Finished sheet-metal covers, 75 × 27 mm and about 7.5 g each, slide out of the end of a stamping die. This part takes them from the die to a bin.

- The covers come down a ramp 82 mm wide. It ends at the end face of the die's bottom plate, 10 mm above that plate's underside.
- The part mounts against the underside. Two M5 threaded holes, 13 mm deep, lie 50 mm either side of the centre line and 9 mm in from the end face.
- The underside is 30 mm above the press table. Side walls leave a space 124 mm wide.
- Covers must be carried at least 40 mm beyond the end face, sliding by their own weight. The part stays at least 5 mm above the table.
- 120 oily covers a minute, with vibration.
- 12 a year.

The covers weigh almost nothing, so the part only has to be stiff enough to keep its shape. I use 2 mm S355 sheet, laser-cut and bent once, which needs no tooling of its own.

It is 120 mm wide, which leaves 2 mm to each side wall and far more than the 75 mm cover needs. A flat tab reaches 17 mm under the plate, with two 5.5 mm holes for the M5 screws.

The bend starts about 2 mm past the end face. From there a 50 mm leg falls at 20°. tan 20° is 0.36, well above the 0.15 or so I assume for oiled steel on steel, so friction alone doesn't stop the covers. But it leaves only about 0.015 N to drive each one, and a film of oil can hold so light and flat a cover on smooth sheet. Run oily covers down the first chute before the others are made; if any cling, the sheet must be dimpled. The leg ends 50 mm beyond the face and 11 mm above the table. The inside bend radius equals the sheet thickness, 2 mm.

The model, in build123d:

```python
"""Part chute, modelled upside down: z = 0 lies against the plate's underside, and +z points down to the table.

y runs from the plate's other end face, so that the end face over the chute is at y = SHOE_L.
"""

import math
from build123d import *

def pairs(x, ys):
    return [(side * x, y) for y in ys for side in (-1, 1)]


SHOE_L = 685
SCREW = {4: (0.7, 4.5, 8, 5), 5: (0.8, 5.5, 9.5, 5.5), 6: (1, 6.6, 11, 7), 8: (1.25, 9, 14, 9), 12: (1.75, 13.5, 20, 13)}
CHUTE_W, CHUTE_T, CHUTE_FROM, CHUTE_BEND, CHUTE_L, CHUTE_DIP = 120, 2, SHOE_L - 17, SHOE_L + 3, 50, 20
CHUTE_SCREWS = pairs(50, [SHOE_L - 9])
BASE = (Align.CENTER, Align.CENTER, Align.MIN)


def holes(points, d, z0, z1):
    if points:
        with Locations(*[(x, y, min(z0, z1)) for x, y in points]):
            Cylinder(d / 2, abs(z1 - z0), align=BASE, mode=Mode.SUBTRACT)


def prism(outlines, z0, z1, mode=Mode.SUBTRACT, plane=Plane.XY):
    """Extrudes outlines, each a list of corners (x, y) or (x, y, radius), from z0 to z1 over a plane."""
    for outline in outlines:
        with BuildSketch(plane.offset(z0)) as sketch:
            Polygon(*[corner[:2] for corner in outline], align=None)
            for x, y, *r in outline:
                if any(r):
                    fillet(sketch.vertices().sort_by_distance((x, y))[0], *r)
        extrude(sketch.sketch, z1 - z0, dir=plane.z_dir, mode=mode)


def bent_leg(start, bend, length, angle, t, r):
    """Side view (y, z) of sheet that lies flat from start to bend, and then rises by an angle."""
    a = math.radians(angle)
    y, z = bend + length * math.cos(a), length * math.sin(a)
    return [(start, 0), (bend, 0, r + t), (y, z), (y - t * math.sin(a), z + t * math.cos(a)), (bend - t * math.tan(a / 2), t, r), (start, t)]


with BuildPart() as part:
    prism([bent_leg(CHUTE_FROM, CHUTE_BEND, CHUTE_L, CHUTE_DIP, CHUTE_T, CHUTE_T)], -CHUTE_W / 2, CHUTE_W / 2, Mode.ADD, Plane.YZ)
    holes(CHUTE_SCREWS, SCREW[5][1], 0, CHUTE_T)

result = part.part
```
